- Two thin plastic legs carry a small robot's motors. Pressed by a child's hand, they would bend at the top; this part braces them against the body.
- Datum: centre of the body's flat underside, midway along the 8 mm width of the legs.
- Body: PVC, 24 mm wide, floor 1 mm thick.
- Legs: PVC, 8 mm wide. Their inner faces cross the underside's plane 21.1 mm either side of centre, slope outward 30° from upright, and go on about 13 mm lower.
- Load: 2 N on a leg, 29 mm below its upper corner; the underside is 11.6 mm below that corner.
- Power switch: inside the body, centre 0.5 mm ahead of the datum. Two M2 × 3 screws, 15 mm apart across, come up through this part and the floor and need 1 mm of thread. A 3 mm square knob comes down through both and travels 3 mm across.
- Quantity: 300 a year. Dry rooms.

The push turns the leg about its upper corner, so the brace must hold about 2 × 29 / 11.6 = 5 N, in tension or compression. A strip of 8 × 1 mm, cut to 4.2 mm² beside the knob's slot, sees 1.2 MPa on average. Strength is no issue; the joints matter more.

I use PVC because both neighbours are PVC and solvent cement then joins all three. The strip is die-cut, its ends are bent hot to the slope of the legs, and the holes are milled afterwards so that they sit true to the finished bends.

The middle lies flat on the underside. Each end turns down 60° with a 1.5 mm inside radius, and about 14 mm of flat tab lies along the leg, ending flush with it. That gives some 110 mm² of cemented face on each side.

The thickness of 1 mm also suits the screws: 3 mm less floor and tie leaves the 1 mm of thread. The knob's slot is 6.8 × 3.8 mm and the screw holes are 2.2 mm.

CAD program (CadQuery, mm):

```python
"""Leg tie."""

import math
import cadquery as cq

BODY_H = 18
WALL = 1
NOSE_L = 7
SCREW_HOLE_D = 2.2
WINDOW_PLAY, WINDOW_R = 0.4, 1  # play round the knob, and corner radius of its slot
STRIP_T, STRIP_W, BEND_R = 1, 8, 1.5
STRAP_Y = STRIP_W / 2 - NOSE_L
STRAP_Z = -6.4  # height of the legs' upper corners, from the body's top
SHOULDER_X = 15.6  # the same corners, taken as sharp, from the middle
LEG_TILT, LEG_L = 30, 28  # from upright
SLIDE_Y = -3.5
SLIDE_TRAVEL = 3
EAR_PITCH = 15
KNOB_W = 3


def sin(degrees):
    return math.sin(math.radians(degrees))


def cos(degrees):
    return math.cos(math.radians(degrees))


def tan(degrees):
    return sin(degrees) / cos(degrees)


KNOB_SLOT_L, KNOB_SLOT_W = KNOB_W + SLIDE_TRAVEL + 2 * WINDOW_PLAY, KNOB_W + 2 * WINDOW_PLAY


def power_switch_holes(y):  # the knob's slot and two screw holes, as a solid to cut away
    holes = (
        cq.Sketch()
        .rect(KNOB_SLOT_L, KNOB_SLOT_W)
        .vertices()
        .fillet(WINDOW_R)
        .reset()
        .push([(-EAR_PITCH / 2, 0), (EAR_PITCH / 2, 0)])
        .circle(SCREW_HOLE_D / 2)
    )
    return cq.Workplane("XY", origin=(0, y, 0)).placeSketch(holes).extrude(WALL, both=True)


LEG_BEND = 90 - LEG_TILT
TIE_DROP = BODY_H + STRAP_Z
TIE_X = SHOULDER_X + TIE_DROP * tan(LEG_TILT) - STRIP_T / cos(LEG_TILT)
TIE_TAB = LEG_L - TIE_DROP / cos(LEG_TILT) + STRIP_T * tan(LEG_TILT)  # ends flush with the leg


def make_strip(flat, tab, angle):
    """A symmetric bent strip; the origin is the middle of its top face."""
    end_x, end_z = flat + tab * cos(angle), -tab * sin(angle)
    half = [
        (flat, 0),
        (end_x, end_z),
        (end_x - STRIP_T * sin(angle), end_z - STRIP_T * cos(angle)),
        (flat - STRIP_T * tan(angle / 2), -STRIP_T),
    ]
    return (
        cq.Workplane("XZ", origin=(0, STRIP_W / 2, 0))
        .polyline(half + [(-x, z) for x, z in reversed(half)])
        .close()
        .extrude(STRIP_W)
        # inside of the bends, then outside
        .edges("|Y and >>Z[-2]")
        .fillet(BEND_R)
        .edges("|Y and >Z")
        .fillet(BEND_R + STRIP_T)
    )


tie = make_strip(TIE_X, TIE_TAB, LEG_BEND).cut(power_switch_holes(SLIDE_Y - STRAP_Y))

result = tie
```
